An omni wheel has three equal rows of 18 free rollers, and this part carries one row. Twelve are needed a year.

From the wheel's axis: the tread is at 103 mm radius and the roller axes at 93.5 mm, tangent to the rim. Each roller is 19 mm across and has a core 20.6 mm long, which turns on a fixed hardened pin, 3 x 26 mm. A flat ring with a 148 mm bore closes the row from the outer side. It has 18 M3 threads on a 180 mm circle, midway between rollers.

The middle is centred on a 29.96 mm spigot and clamped against faces of 60 mm diameter by up to twelve M4 screws on a 49 mm circle. Rows repeat every 20.5 mm, with 17.5 mm between clamped webs.

At worst one roller takes 550 N toward the axle and 380 N along the rim. Rollers have to be replaceable.

Rollers go in sideways: each pin drops into an open slot, 3.05 mm wide and 3 mm deep, and the ring shuts it in. Nothing has to be threaded through the rim.

Each pocket is 21 mm wide, 0.4 mm more than the core. The pin reaches 2.5 mm into the metal on each side, and the 550 N puts 275 N on each end while it acts at the roller's middle. As the wheel turns, it moves up to 9 mm along the roller, which adds 550 x 9 / 23.5 = 211 N at the nearer end. The 380 N acts at the tread, 9.5 mm outside the pin, and tips the roller, which adds up to 380 x 9.5 / 23.5 = 154 N at one end. With all three at the same end, it presses over the pin's projected area at 640 / (3 x 2.5) = 85 MPa. The teeth between pockets are 8.7 mm wide at their narrowest, 85 mm out. If one takes the 380 N along the rim, it bends at 380 x 9 / 75 = 46 MPa. 7075 has ample reserve for knocks on a step.

The teeth end at 98 mm radius, 5 mm inside the tread. The rim is 6 mm thick; a recess of 141 mm leaves the 3 mm web that the row spacing asks for, with a 2 mm radius in its corner. Slots are milled from one face, everything else from the other.

The model, in CadQuery:

```python
"""Wheel disc. z = 0 is the face with the slots for the roller pins."""

from math import cos, degrees, radians, sin
import cadquery as cq


def polar(radius, angle):
    return radius * cos(radians(angle)), radius * sin(radians(angle))


CLEAR = {3: 3.4, 4: 4.5, 5: 5.5, 8: 9, 12: 13.5}
LEAD_IN = 0.4
ROLLERS = 18
ROLLER_CIRCLE = 93.5
ROLLER_D = 19
WHEEL_RADIUS = ROLLER_CIRCLE + ROLLER_D / 2
PIN_D = 3
PIN_SLOT, PIN_SLOT_RADIUS = (3.05, 28), 1.3
TOOTH_TOP, POCKET_FLOOR, POCKET_WIDTH, POCKET_RADIUS = 98, 83, 21, 1.6
TOOTH_CROWN, CROWN_START = 9, 92.5  # above z = PIN_D each tooth narrows toward its top
DISC_THICK, DISC_RECESS_D, DISC_RECESS, DISC_BLEND = 6, 141, 3, 2
DISC_WEB = DISC_THICK - DISC_RECESS
RIM_SCREW, RIM_CIRCLE = 3, 180
HUB_SCREW = 4
HUB_SCREW_COUNT = 6
HUB_CIRCLE = 49
HUB_SPIGOT = 30

INNER_BOLTS = [polar(HUB_CIRCLE / 2, 360 * k / HUB_SCREW_COUNT) for k in range(HUB_SCREW_COUNT)]
OUTER_BOLTS = [polar(HUB_CIRCLE / 2, 360 * (k + 0.5) / HUB_SCREW_COUNT) for k in range(HUB_SCREW_COUNT)]
RIM_SCREWS = [polar(RIM_CIRCLE / 2, 360 * (k + 0.5) / ROLLERS) for k in range(ROLLERS)]


def at_rollers(tool, radius):
    """A copy of the tool for each roller, turned to face outward."""
    return (
        cq.Workplane("XY")
        .polarArray(radius, 0, 360, ROLLERS)
        .eachpoint(lambda loc: tool.val().moved(loc))
    )


def toothed_rim(crown, thick):
    """A disc with a pocket for each roller; with crown, the teeth between them narrow to that width."""
    half = POCKET_WIDTH / 2
    side = [(POCKET_FLOOR, half), (WHEEL_RADIUS, half)]
    if crown:
        corner = polar(TOOTH_TOP, 180 / ROLLERS - degrees(crown / 2 / TOOTH_TOP))
        side = [side[0], (CROWN_START, half), corner, (WHEEL_RADIUS, corner[1])]
    pocket = (
        cq.Workplane("XY")
        .polyline([(x, -y) for x, y in side] + side[::-1])
        .close()
        .extrude(thick)
        .edges("|Z and <X")
        .fillet(POCKET_RADIUS)
    )
    return cq.Workplane("XY").circle(TOOTH_TOP).extrude(thick).cut(at_rollers(pocket, 0))


pin_slot = (
    cq.Workplane("XY")
    .box(*PIN_SLOT, PIN_D, centered=(True, True, False))
    .edges("|Z")
    .fillet(PIN_SLOT_RADIUS)
)

recess = (
    cq.Workplane("XY", origin=(0, 0, DISC_WEB))
    .circle(DISC_RECESS_D / 2)
    .extrude(DISC_RECESS)
    .faces("<Z")
    .edges()
    .fillet(DISC_BLEND)
)

disc = (
    toothed_rim(0, PIN_D)
    .union(toothed_rim(TOOTH_CROWN, DISC_THICK))
    .cut(at_rollers(pin_slot, ROLLER_CIRCLE))
    .cut(recess)
)

disc = (
    disc.copyWorkplane(cq.Workplane("XY", origin=(0, 0, DISC_THICK)))
    .pushPoints(RIM_SCREWS)
    .hole(CLEAR[RIM_SCREW])
)

# the spigot hole has a lead-in
disc = (
    disc.copyWorkplane(cq.Workplane("XY", origin=(0, 0, DISC_WEB)))
    .pushPoints([(0, 0)])
    .cskHole(HUB_SPIGOT, HUB_SPIGOT + 2 * LEAD_IN, 90)
)

disc = (
    disc.copyWorkplane(cq.Workplane("XY", origin=(0, 0, DISC_WEB)))
    .pushPoints(INNER_BOLTS + OUTER_BOLTS)
    .hole(CLEAR[HUB_SCREW])
)

result = disc
```
